Air ducts of 110 mm plastic pipe have to be joined to the steel lid of a vacuum filter so that they can be taken off again, and each needs a stub on the lid. A rubber sleeve, 64 mm long and of 110 mm bore, covers the joint half and half and is held by a 12 mm wide hose clip, 20 mm from the joint. The lid is 6 mm steel with a 105 mm hole on the stub's axis. The vacuum reaches 38 kPa, and the joint stands in the weather. The yearly need is ten.

The sleeve asks for a round outside of 110 mm, the same as the plastic pipe, and the lid asks for something that can be welded on. A piece of steel tube does both: S235, 110 x 3 mm, sawn square.

The length follows from the joint. The sleeve covers 32 mm of the stub, and 8 mm more stay bare at the foot for the weld, so I cut it to 40 mm. A shorter stub would put the rubber on the bead.

The 3 mm wall lets the tube stand on the lid, overlapping the edge of its hole by 2.5 mm all round, while the 104 mm bore runs on almost level with the hole. The vacuum is no load for it: 0.038 x 55 / 3 = 0.7 MPa. It is painted together with the lid.

CAD program (CadQuery, mm):

```python
"""Spigot."""

import cadquery as cq

DUCT = (110, 3)
SPIGOT_L = 40

result = (
    cq.Workplane("XY")
    .circle(DUCT[0] / 2)
    .circle(DUCT[0] / 2 - DUCT[1])
    .extrude(SPIGOT_L)
)
```
